This cap carries the rear bearing of a 28 mm motor and centres it on the stator. Heights are from the stator's rear face.

- Stator bore 17.14 mm; rotor gap only 0.07 mm; the rotor ends 2.3 mm inside the bore.
- Bearing 13 × 4 mm, from 1.7 to 5.7 mm high. A wave washer and a shim, 1.2 mm together, press on it with 24 N. Radial load 12 N.
- The winding's end fills an octagon 24.9 mm across flats to 3.4 mm high, outside 8.8 mm radius. A board covers its upper half to 6.1 mm, outside 9 mm radius.
- Four leads leave rearward in a row 5.4 mm wide, 10.2 mm above the axis.
- A 1.5 mm key pin stands 2 mm out, 13.35 mm from the axis at 225°.
- The housing's octagonal recess is 25.4 mm across flats and 28 mm across diagonals. It presses on the cap's back with 2,800 N; the back may be 10 mm high.
- The 5 mm shaft runs through.

The bearing must be true to the stator within a small part of 0.07 mm, so one turning operation has to cut everything that locates it. A die casting in A380 gives the rest of the shape; feet, spigot and bearing seat are then turned in one chucking.

The 17.13 mm spigot enters the bore by 1.7 mm and stops 0.6 mm short of the rotor. The seat is 13.01 mm, so the washer can slide the bearing. Its floor is at 6.9 mm, where washer and shim end.

A 2 mm plate joins the boss to four feet on the octagon's diagonals, the only places outside the winding. They are 1.2 mm thick at the stator and thicken toward the plate with the draft. They take the bolts' 2,800 N straight to the stator.

A 10 mm wide slot lets the leads out. A 1.6 mm key slot, open toward the axis, clocks the cap. The 9 mm hole clears the shaft and still backs the shim.

The part in CadQuery (millimetres):

```python
"""Rear cap."""

import math
import cadquery as cq

WIDTH = 28
STACK_REAR = 43
LEAD_IN = 0.3
STOCK, DRAFT_OUT, DRAFT_IN, CAST_R, TIP_R = 0.3, 1, 2, 0.8, 0.5  # die castings: machining stock, drafts, inside corners
SHEET = 0.5
ROTOR_D = 17
AIR_GAP = 0.07
BORE_D = ROTOR_D + 2 * AIR_GAP
KEY_PIN_ANGLE = 225
KEY_SLOT_W, KEY_SLOT_DEEP, KEY_SLOT_LONG, KEY_SLOT_END = 1.6, 2.4, 1.2, 13.5
OCTAGON_R = 3.2
HALF_SHEETS = 14
MAGNET_T = 1
MIDDLE_T = 1
ROTOR_FRONT = 9.7
HALF_LONG = HALF_SHEETS * SHEET
SET_LONG = 2 * HALF_LONG + MAGNET_T
SET_Z = (ROTOR_FRONT, ROTOR_FRONT + SET_LONG + MIDDLE_T)
ROTOR_REAR = SET_Z[1] + SET_LONG
SPACER_LONG = 4
SHAFT_COLLAR_LONG = 2.5
BEARING_W = 4
SEAT_D = 13.01
WAVE_FITTED = 0.6
SHIM_T = 0.6
BEARING_Z = (ROTOR_FRONT - SHAFT_COLLAR_LONG - BEARING_W, ROTOR_REAR + SPACER_LONG)
WAVE_Z = BEARING_Z[1] + BEARING_W
SPIGOT_D, SPIGOT_LONG, SPIGOT_EDGE, BOSS_D = BORE_D - 0.01, 1.7, 0.2, 17.3
RECESS_FLAT, RECESS_DIAGONAL, CAP_PLAY = 12.7, 14, 0.1
FOOT_IN, CAP_PLATE, CAP_HOLE, LEAD_SLOT_W = 12.7, 2, 9, 10
CAP_FOOT = WAVE_Z + WAVE_FITTED + SHIM_T - STACK_REAR


def lean(depth, angle):
    """How far a face with this draft moves over the depth."""
    return depth * math.tan(math.radians(angle))


def turned(outline):
    """A solid of revolution about z from its (radius, z) outline."""
    return cq.Workplane("XZ").polyline(outline).close().revolve(360, (0, 0, 0), (0, 1, 0))


def drafted(first, z0, second, z1):
    """A straight-walled solid between two outlines."""
    return (
        cq.Workplane("XY")
        .placeSketch(first.moved(cq.Location((0, 0, z0))), second.moved(cq.Location((0, 0, z1))))
        .loft(ruled=True)
    )


def rounded_box(w, h, r, inset=0, y=0):
    sketch = cq.Sketch().rect(w - 2 * inset, h - 2 * inset).vertices().fillet(r - inset)
    return sketch.moved(cq.Location((0, y, 0)))


def octagon(flat, diagonal, r):
    a, b = flat, diagonal * math.sqrt(2) - flat
    points = [(a, -b), (a, b), (b, a), (-b, a), (-a, b), (-a, -b), (-b, -a), (b, -a), (a, -b)]
    return cq.Sketch().polygon(points).vertices().fillet(r)


def recess_outline(inset=0):
    """The recess in the connection housing that takes the rear cap."""
    return octagon(RECESS_FLAT - inset, RECESS_DIAGONAL - inset, OCTAGON_R - inset)


def cast_boss(r, root, tip):
    """A drafted boss that runs into its floor on a fillet."""
    wide, under = r + lean(abs(tip - root), DRAFT_IN), root + math.copysign(0.5, root - tip)
    return (
        turned([(0, tip), (r, tip), (wide, root), (wide + 1, root), (wide + 1, under), (0, under)])
        .edges("%CIRCLE")
        .edges(cq.selectors.RadiusNthSelector(1))
        .fillet(TIP_R)
    )


def key_slot():
    """The slot for the stator's key pin. It opens toward the axis; at the rear it runs through a foot of the cap and ends in the housing."""
    return (
        cq.Workplane("XY")
        .transformed(rotate=(0, 0, KEY_PIN_ANGLE))
        .center(KEY_SLOT_END - KEY_SLOT_LONG / 2, 0)
        .slot2D(KEY_SLOT_LONG + KEY_SLOT_W, KEY_SLOT_W)
        .extrude(KEY_SLOT_DEEP)
    )


def rear_cap_casting():
    """A plate with the bearing boss and four feet that stand on the stator's corners; z = 0 on the stator."""
    back, tip, boss, bore = CAP_FOOT + CAP_PLATE + STOCK, -SPIGOT_LONG - STOCK, SPIGOT_D / 2 + STOCK, SEAT_D / 2 - STOCK
    narrow, flare = FOOT_IN - lean(CAP_FOOT + STOCK, DRAFT_IN), lean(back - CAP_FOOT, DRAFT_IN)
    cap = drafted(recess_outline(CAP_PLAY), -STOCK, recess_outline(CAP_PLAY + lean(back + STOCK, DRAFT_OUT)), back)
    cap = cap.faces(">Z").edges().chamfer(STOCK + LEAD_IN)
    inside = drafted(rounded_box(2 * FOOT_IN, 2 * FOOT_IN, 1), -STOCK, rounded_box(2 * narrow, 2 * narrow, 1), CAP_FOOT)
    cap = cap.cut(inside.rotate((0, 0, 0), (0, 0, 1), 45))
    for angle in (0, 90):  # blunt ends of the feet
        gap = drafted(rounded_box(2 * WIDTH, 13.6, 1), -STOCK, rounded_box(2 * WIDTH, 13.1, 1), CAP_FOOT)
        cap = cap.cut(gap.rotate((0, 0, 0), (0, 0, 1), angle))
    slot_y = SPIGOT_D / 2 + WIDTH / 2
    return (
        cap.union(cast_boss(boss, CAP_FOOT, tip))
        .cut(drafted(rounded_box(LEAD_SLOT_W, WIDTH, CAST_R, 0, slot_y), CAP_FOOT, rounded_box(LEAD_SLOT_W, WIDTH, CAST_R, -flare, slot_y), back))
        .cut(turned([(0, tip), (bore, tip), (bore - lean(CAP_FOOT - tip, DRAFT_IN), CAP_FOOT - STOCK), (CAP_HOLE / 2 + 0.1, CAP_FOOT - STOCK),
                     (CAP_HOLE / 2, back), (0, back)]))
    )


boss, spigot, seat, back = BOSS_D / 2, SPIGOT_D / 2, SEAT_D / 2, CAP_FOOT + CAP_PLATE
result = (
    rear_cap_casting()
    .intersect(turned([(0, CAP_FOOT), (seat, CAP_FOOT), (seat, LEAD_IN - SPIGOT_LONG), (seat + LEAD_IN, -SPIGOT_LONG), (spigot - SPIGOT_EDGE, -SPIGOT_LONG),
                       (spigot, SPIGOT_EDGE - SPIGOT_LONG), (spigot, 0), (boss, 0), (boss, CAP_FOOT), (boss + 3, CAP_FOOT), (boss + 3, 0), (WIDTH, 0),
                       (WIDTH, back), (0, back)]))
    .cut(key_slot())
)
```
